An underwater drone needs its satellite aerial and compass well above the hull. This part stands on the lid of the electronics housing and carries them. The datum is the lid's top, on the mast's axis.

- Lid: 18 mm thick here, with a 36 mm sealing bore. An M32 x 1.5 nut, 7 mm high, holds the mast from inside.
- A 4 mm dowel stands 4 mm proud of the lid, 24 mm ahead of the axis, and sets the compass's heading.
- Top: a collar plugs in with a 52 mm sealed spigot, 22 mm long. Three M3 set screws lock it, 5 mm below the rim, at 0, 110 and 250°.
- The collar's seat is at least 140 mm above the lid. Collar and cap add 38 mm, and the whole stays below 275 mm.
- A USB lead with its plug passes through.
- 1.0 MPa outside; a 100 N push at the top.
- Non-magnetic. Ten a year.

The compass rules out ordinary steel, and the seals want turned faces, so I turn the mast from 6061-T6 bar in one piece, foot included. A tube with a welded foot would add a joint to test.

The tube is 60 mm outside with a 4 mm wall, which the 52 mm spigot nearly fixes. At 1.0 MPa the hoop stress is 30 / 4 = 7.5 MPa. The seat for the collar stands 160 mm above the lid, so the whole reaches 198 mm. A 100 N push there gives 20 N m at the foot. Its weakest section is the thread's relief, 29.6 mm outside round a 20 mm way, and sees about 10 MPa.

The foot's spigot has two 2 mm O-rings, then the M32 thread. A hole under the foot fits the dowel. At the top, the first 7.5 mm of the bore is slightly wider, so the collar's O-rings pass the set screws' holes without being cut.

The part in FreeCAD (millimetres):

```python
"""Mast tube."""

import FreeCAD as App
import Part
from FreeCAD import Vector

LID_T = 16
LID_RECESS = 20
SPIGOT_L = 18
SPIGOT_PLAY = 0.16
LEAD_IN, LEAD_IN_R, EDGE = 2, 0.7, 0.5  # 20 degree lead-in for O-rings; broken edges
PEG_L = 4
PEG_HOLE = 4.1
MAST_D, MAST_BORE, MAST_H, MAST_FOOT = 60, 52, 160, 12
MAST_SPIGOT, MAST_THREAD, MAST_STUB, MAST_WAY = 36, 32, 12, 20
LID_WEB = LID_T + SPIGOT_L - LID_RECESS
LID_BOSS = 4
MAST_SEAT = LID_WEB + LID_BOSS
MAST_NECK, MAST_RELIEF_D, MAST_RELIEF_W = 2 - MAST_SEAT, 29.6, 3
MAST_CORD = 2
MAST_GROOVES = (5, 10)
MAST_LOCK_Z = 5
MAST_LOCK_TURNS = (0, 110, 250)
MAST_PEG_R = 24
MAST_MOUTH = 7.5  # relieved, so that the O-rings pass the set screws' holes uncut
FORE = Vector(1, 0, 0)
UP = Vector(0, 0, 1)


def bore(d, depth, place):
    return Part.makeCylinder(d / 2, depth, Vector(0, 0, -depth)).transformed(place.toMatrix())


def half_section(points):
    return Part.Face(Part.makePolygon([Vector(x, 0, z) for x, z in [*points, points[0]]]))


def groove_size(seal_bore, cord):
    """Root diameter and width of a static radial O-ring groove."""
    return seal_bore - 1.6 * cord, 1.4 * cord


def groove(seal_bore, cord, z):
    root, width = groove_size(seal_bore, cord)
    return half_section([(root / 2, z - width / 2), (seal_bore / 2, z - width / 2), (seal_bore / 2, z + width / 2), (root / 2, z + width / 2)])


def locked_mouth_section(seal_bore, top):
    r = seal_bore / 2
    return [(r + LEAD_IN_R, top), (r + LEAD_IN_R, top - MAST_MOUTH), (r, top - MAST_MOUTH - LEAD_IN)]


def radial(r, turn, z):
    """A face that looks outward from the mast's axis."""
    return App.Placement(Vector(), App.Rotation(UP, turn)) * App.Placement(Vector(r, 0, z), App.Rotation(UP, FORE))


r, spigot, thread, end = MAST_D / 2, (MAST_SPIGOT - SPIGOT_PLAY) / 2, MAST_THREAD / 2, -MAST_SEAT - MAST_STUB
neck = MAST_NECK
mast = half_section([(MAST_WAY / 2, end), (thread - 1, end), (thread, end + 1), (thread, neck - MAST_RELIEF_W), (MAST_RELIEF_D / 2, neck - MAST_RELIEF_W),
                     (MAST_RELIEF_D / 2, neck), (spigot - EDGE, neck), (spigot, neck + EDGE), (spigot, 0), (r, 0), (r, MAST_H),
                     *locked_mouth_section(MAST_BORE, MAST_H), (MAST_BORE / 2, MAST_FOOT), (MAST_WAY / 2, MAST_FOOT)]).revolve(Vector(), UP, 360)
for z in MAST_GROOVES:
    mast = mast.cut(groove(MAST_SPIGOT, MAST_CORD, -z).revolve(Vector(), UP, 360))
for turn in MAST_LOCK_TURNS:
    mast = mast.cut(bore(3, 6, radial(r, turn, MAST_H - MAST_LOCK_Z)))
mast = mast.cut(Part.makeCylinder(PEG_HOLE / 2, PEG_L + 1, Vector(MAST_PEG_R, 0, 0)))

result = mast
Part.show(result)
```
